Needed: the lower cover of a robot's wrist, which also carries the bearing of the turning tool flange. Depths run down from the wrist body's joint face.

- Wrist body: 128 × 116 mm. Its corners are cast with a radius of 38 mm, and the milled long sides cut into them. Its round spigot, 100 mm across, stands 2 mm down and presses on the bearing's outer ring.
- M4 threads in the body, from the centre: (±53, ±27) and (±34, ±47) mm. M4 × 30 screws, from below.
- Bearing: 70 × 100 × 13 mm, split outer ring, to be clamped even when 0.1 mm narrow.
- Below it, a shaft seal 80 × 95 × 8 mm.
- The tool turns at 29.5 mm depth and below. It is 104 mm across there, and has a 4 mm notch, 2 mm deep, from 42 mm off the axis out to its edge.
- A 4 mm key, laid along a radius on the -x side, lines the housing up with the tool at zero.
- Four rubber bumper pads, 42 × 21 × 2 mm, are glued to the middle of the sides, from 1 to 22 mm depth.
- 56 N·m of tilt and 360 N pull in an emergency stop. Weld spatter, grease inside.
- 300 a year.

The outline follows the wrist body, 128 × 116 mm, so the joint has hardly a step along the sides. My corners have a radius of 34 mm, and there the body stands up to 2.4 mm proud. At 300 a year I mill it from 6061-T6 plate; the bearing seat needs full machining anyway, so a casting would save little.

The bearing's 100 mm seat goes 15 mm deep and also centres the housing on the spigot. A lip 4 mm thick and 92 mm in bore carries the ring, and the seal's seat lies under it. The total depth is 27 mm, 2.5 mm clear of the tool. The upper face is cut back 0.2 mm, so the screws clamp the ring before the faces meet. Flange sealant fills the gap that stays, and keeps the grease in. Seat and lip are cut in one set-up, which keeps the ring square.

The worst screw sees about 4 × 56 / (8 × 0.117) + 360 / 8 = 284 N, little for an M4. The heads are sunk 4.5 mm, out of the tool's way. The lower face has a 4 mm zero notch; round its edge runs a rim 2.5 mm proud. The notch ends 51 mm from the axis and the tool's edge lies at 52 mm, so a straight key finds at most 1 mm of hold in the tool, too little to set the zero by. I don't run the notch further in, as the seal's seat begins only 3.5 mm beyond its end. Instead I ask the key's designer for a stepped key: 6 mm high, with its lower 4 mm reaching 8 mm further in than its top. The floors of the two notches lie 2 + 2.5 + 2 = 6.5 mm apart, so it slides in with 0.5 mm to spare, and it holds the tool over 7 mm or more.

The part in CadQuery (millimetres):

```python
"""Flange housing."""

import cadquery as cq

CLEAR = {3: 3.4, 4: 4.5, 5: 5.5, 6: 6.6, 8: 9, 10: 11}  # ISO 273 medium
LEAD_IN = 0.5
MARK = (4, 2)  # zero notches: width, depth


def grid(us, vs):
    return [(u, v) for u in us for v in vs]


ROLLER, NIP = (70, 100, 13), 0.2  # the bearing; the upper face is cut back by NIP, so that the screws clamp even a ring that is 0.1 under size
LIP_SEAL = (80, 95, 8)
LIP_D = 92
WRIST, WRIST_CORNER = (128, 116), 34
WRIST_Z = (-68, -44)  # the wrist body's gear case, from the joint face up; this and ROLLER_Z, the bearing's upper face, count from the wrist's centre, but the part's z = 0 is the joint face
ROLLER_Z = -70
FLANGE_HOUSING_L = 27
FLANGE_POINTS = grid((-53, 53), (-27, 27)) + grid((-34, 34), (-47, 47))
FLANGE_RIM = (2.5, 4)  # round the housing's lower edge: how far it stands out, height
FLANGE_BEARING_DEPTH = WRIST_Z[0] - ROLLER_Z + ROLLER[2]
FLANGE_SINK = (8, 4.5)  # counterbore: diameter, depth
FLANGE_MARK = (53, 69)  # the notch's span along -x


def panel(width, height, radius, thickness):
    """A plate with round corners, standing on the housing's lower face."""
    return (
        cq.Workplane("XY", origin=(0, 0, -FLANGE_HOUSING_L))
        .box(width, height, thickness, centered=(True, True, False))
        .edges("|Z")
        .fillet(radius)
    )


body = panel(*WRIST, WRIST_CORNER, FLANGE_HOUSING_L - NIP)
rim = panel(*[size + 2 * FLANGE_RIM[0] for size in WRIST], WRIST_CORNER + FLANGE_RIM[0], FLANGE_RIM[1])

# the seats of the bearing and the lip seal, with a lead-in between them
seal_top = LIP_SEAL[2] - FLANGE_HOUSING_L
bore = (
    cq.Workplane("XZ")
    .polyline([
        (0, 1),
        (ROLLER[1] / 2, 1),
        (ROLLER[1] / 2, -FLANGE_BEARING_DEPTH),
        (LIP_D / 2 + LEAD_IN, -FLANGE_BEARING_DEPTH),
        (LIP_D / 2, -FLANGE_BEARING_DEPTH - LEAD_IN),
        (LIP_D / 2, seal_top),
        (LIP_SEAL[1] / 2, seal_top),
        (LIP_SEAL[1] / 2, -FLANGE_HOUSING_L - 1),
        (0, -FLANGE_HOUSING_L - 1),
    ])
    .close()
    .revolve(360, (0, 0), (0, 1))
)

notch = (
    cq.Workplane("XY", origin=(0, 0, -FLANGE_HOUSING_L - 1))
    .center(-sum(FLANGE_MARK) / 2, 0)
    .slot2D(FLANGE_MARK[1] - FLANGE_MARK[0] + MARK[0], MARK[0])
    .extrude(MARK[1] + 1)
)

result = (
    body.union(rim)
    .cut(bore)
    .faces("<Z")
    .workplane(origin=(0, 0, -FLANGE_HOUSING_L))
    .pushPoints(FLANGE_POINTS)
    .cboreHole(CLEAR[4], *FLANGE_SINK)
    .cut(notch)
)
```
